Sprung wire hooks hold the rods of a small robot on their ball joints. As the rods tilt, each hook swings on a steel pin. This part goes between the two, so that wire does not rub on pin.

- Pin end: 2.92 mm in diameter, 7.8 mm long, with a 5 mm shoulder at its inner end.
- Hook: 1.5 mm round wire, bent to an inside radius of 2.53 mm, its middle 2.3 mm from the shoulder.
- The hook must click on by hand and keep this part in place.
- Load 10 N; swing up to 44° each way, thousands of times an hour.
- No grease: it would drip on the product.
- 4,800 a year.

Running dry on steel under a light load suits acetal. The spool is turned, reamed and parted from rod in one chucking, so bore and groove run true without a mould.

Its bore is 3 mm, which leaves 0.08 mm of play on the pin. It is 4.5 mm wide, so the pressure is 10 / (2.92 × 4.5) = 0.8 MPa, low for acetal.

The groove is 5 mm across at its root, to match the hook, and 1.85 mm wide for the 1.5 mm wire. The flanges stand 1 mm above the root, at 7 mm, and keep the wire from walking off sideways. The hook in turn keeps the spool on its pin, so it needs no clip.

One end of the bore has a 0.3 mm lead-in. That end goes on first.

The part in FreeCAD (millimetres):

```python
"""Spool."""

import FreeCAD as App
import Part
from FreeCAD import Vector

GROOVE_D = 5
GROOVE_W = 1.85
SPOOL_D = 7
SPOOL_W = 4.5
SPOOL_BORE = 3
SPOOL_LEAD_IN = 0.3

part = Part.makeCylinder(SPOOL_D / 2, SPOOL_W, Vector(0, 0, -SPOOL_W / 2))

groove = Part.makeCylinder(SPOOL_D, GROOVE_W, Vector(0, 0, -GROOVE_W / 2))
groove = groove.cut(Part.makeCylinder(GROOVE_D / 2, SPOOL_W, Vector(0, 0, -SPOOL_W / 2)))
part = part.cut(groove)

bore = Part.makeCylinder(SPOOL_BORE / 2, SPOOL_W, Vector(0, 0, -SPOOL_W / 2))
lead_in = Part.makeCone(
    SPOOL_BORE / 2,
    SPOOL_BORE / 2 + SPOOL_LEAD_IN,
    SPOOL_LEAD_IN,
    Vector(0, 0, SPOOL_W / 2 - SPOOL_LEAD_IN),
)
part = part.cut(bore).cut(lead_in)

result = part.removeSplitter()
Part.show(result)
```
